- Sits on the inner end of a bumper's push rod; it stops the rod from leaving its guide and tells a switch that the bumper is out.
- Datum: rod axis, at the guide's inner face.
- Rod 25 across, with an M10 thread 20 deep in its end; the bolt is M10 x 25.
- The guide's face is 60 across, with a 29 mm mouth.
- Inductive switch: 18 mm face, range 5, standing 55 to one side and 2.5 short of the datum face.
- A spring holds the rod out with 57 N. Struck, it moves inward by up to 65, away from the switch, which must drop out within the first few millimetres.
- 120 a year, in a dusty shop.

Stop and switch target can be one flat piece, because the guide's face sets the position of both. The switch looks for steel, so plain S235 will do, zinc plated against rust.

The outline is a slot shape, 95 x 40, laser-cut from 10 mm plate. Its round end on the rod covers the guide's 29 mm mouth with a ring 5.5 wide, ample for 57 N and the knock of a returning bumper. The other end is centred 55 out and, at 40 across, fully covers the 18 mm switch face even if the collar sits slightly turned.

At rest the gap is 2.5. After 3 mm of travel it is 5.5, beyond the switch's nominal range.

A single 11 mm hole takes the bolt, which then has 15 mm of thread in the rod. Only its clamping keeps the arm from turning, so it goes in with thread lock.

CAD program (build123d, mm):

```python
"""Bumper collar. Its arm stands before the switch, and leaves it after 3 of the stroke"""

from build123d import *

CLEAR = {3: 3.4, 4: 4.5, 5: 5.5, 6: 6.6, 8: 9, 10: 11, 12: 13.5, 16: 17.5, 20: 22, 24: 26}  # ISO 273 medium
COLLAR_D = 40
COLLAR_T = 10
SWITCH_OFF = 55
CUT = Mode.SUBTRACT

with BuildPart() as part:
    with BuildSketch():
        SlotCenterPoint((SWITCH_OFF / 2, 0), (SWITCH_OFF, 0), COLLAR_D)
        Circle(CLEAR[10] / 2, mode=CUT)
    extrude(amount=COLLAR_T)

result = part.part
```
